We need something to keep each wheel of a site mixer at its proper distance from the frame. There are two per machine, 3,000 a year.

All distances run outward from the outer face of the frame's upright, a steel tube 50 mm wide at that point. A fixed axle, 25 mm in diameter, sticks out of it. The wheel turns on the axle in flanged bushes; the inner flange is 40 mm in diameter and its face stands nominally 14 mm out. The tyre's side wall is 22 mm out and must not rub. Frame and wheel are sawn and welded, so the wheel needs about 1 mm of free play on this side.

Turning on the spot pushes the wheel inward with perhaps 670 N. Mud and grout get in, and nobody will oil it.

The wheel face is at 14 mm and needs 1 mm of play, so the spacer is 13 mm long. It is a ring sawn from S235 tube, 34 mm outside and 26 mm bore.

The bore slips over the 25 mm axle with 0.5 mm all round, so it needs no machining. The 34 mm outside stays within the 40 mm flange that runs against it, and leaves 8 mm of upright on each side for a weld. Welding it to the upright stops it turning and wearing the axle.

Strength is no issue: 670 N on a ring of 377 mm² is under 2 MPa. The end face is the working surface, so the cut must be square and free of burrs. It is painted with the frame.

CAD program (CadQuery, mm):

```python
"""Axle spacer."""

import cadquery as cq

FRAME_WIDTH = 400
WHEEL_Y = 250
WHEEL_HUB_LENGTH = 66
BUSH_FLANGE_T = 3
HUB_REACH = WHEEL_HUB_LENGTH / 2 + BUSH_FLANGE_T + 1
AXLE_SPACER = (34, 26, WHEEL_Y - HUB_REACH - FRAME_WIDTH / 2)


def ring(d, bore, thickness):
    return cq.Workplane("XY").circle(d / 2).circle(bore / 2).extrude(thickness)


result = ring(*AXLE_SPACER)
```
